Two rods guide a robot's sprung bumper into its sealed body. Each also tells a switch that the bumper has been hit.

Datum: the rod's front end, on its axis; distances run rearward, bumper released.

- Front: butts against an 8 mm plate with a 6.6 mm hole on the axis.
- Bearings: a plastic bush, bore 12.03 mm, from 30.4 to 58.9 mm, with an O-ring; a second, bore 12.05 mm, at 110.9 mm.
- Stroke: 30 mm rearward. At rest, the rod must stop itself against the first bush's inner end.
- A spring pushes the rod forward with 9 to 26 N through a washer, 13 mm bore and 2.5 mm thick, just behind that stop.
- A reed sensor lies 19 mm below the axis, from 93 to 121 mm. A magnet 8 mm across and 5 mm long, carried by the rod, holds it closed at rest.
- Worst hit: 110 N, 61 mm below the axis.
- Dust and ammonia; 300 a year.

The rod must slide well, resist wear and not disturb the magnet's field. Aluminium 6061-T6 is not magnetic. Turned, ground to 11.85 mm and hard anodised, it gives the bushes and O-ring a smooth, hard track.

It is 118.9 mm long, so at rest it still reaches 8 mm past the middle of the rear bush. The magnet sits in a pocket in the rear end, beside the sensor. The front end has an M6 thread for a screw through the plate, and a 4 mm cross hole takes a bar that holds the rod while the screw is tightened.

An E-clip at 58.9 mm forms the rest stop, and the spring's washer bears on its back. The clip's groove is 9 mm across and is the weak section. The hit makes 6.7 N m at the first bush's mouth and about 4.3 N m at the groove, or 60 MPa. The alloy yields near 275 MPa.

CAD program (CadQuery, mm):

```python
"""Guide rod."""

import cadquery as cq

LEAD_IN = 0.5
BUMPER_WALL = 2.6
FACE_Y = -286
STRIP_T = 1.5
CARRIER_T = 2
GUIDE_TAIL = 8
BUFFER_L = 15
CROSSHEAD_T = 8
STRIP_Y = FACE_Y + BUMPER_WALL
CARRIER_Y = STRIP_Y + STRIP_T
GUIDE_Y = CARRIER_Y + CARRIER_T + BUFFER_L + CROSSHEAD_T
TUB_FRONT = -215
WALL_SET_IN = 3
FRONT_Y = TUB_FRONT + WALL_SET_IN
BUSH_TAIL = 14
ROD_D = 11.85
SENSOR_LUG_Y = -146
GUIDE_GROOVE = FRONT_Y + BUSH_TAIL - GUIDE_Y
GUIDE_L = SENSOR_LUG_Y + GUIDE_TAIL - GUIDE_Y
E_CLIP = {5: (11, 0.7), 9: (18.5, 1.1)}  # DIN 6799: outside, thickness


def groove(diameter, z, width):
    """A ring groove whose floor has that diameter."""
    return (
        cq.Workplane("XY", origin=(0, 0, z))
        .circle(diameter / 2 + 3)
        .circle(diameter / 2)
        .extrude(width)
    )


GUIDE_TAP, MAGNET = 17, (8, 5)
TOMMY_D, TOMMY_Z = 4, GUIDE_GROOVE + 12  # a bar through this hole holds the rod while its screw is tightened

rod = (
    cq.Workplane("XY")
    .circle(ROD_D / 2)
    .extrude(GUIDE_L)
    .faces("<Z").edges().chamfer(LEAD_IN)
    .faces(">Z").edges().chamfer(1)
    .cut(groove(9, GUIDE_GROOVE, E_CLIP[9][1] + 0.05))
    .faces("<Z").workplane(origin=(0, 0, 0)).hole(6, GUIDE_TAP)
    .faces(">Z").workplane(origin=(0, 0, GUIDE_L)).hole(MAGNET[0] + 0.1, MAGNET[1])
)
tommy_hole = (
    cq.Workplane("YZ")
    .center(0, TOMMY_Z)
    .circle(TOMMY_D / 2)
    .extrude(ROD_D, both=True)
)

result = rod.cut(tommy_hole)
```
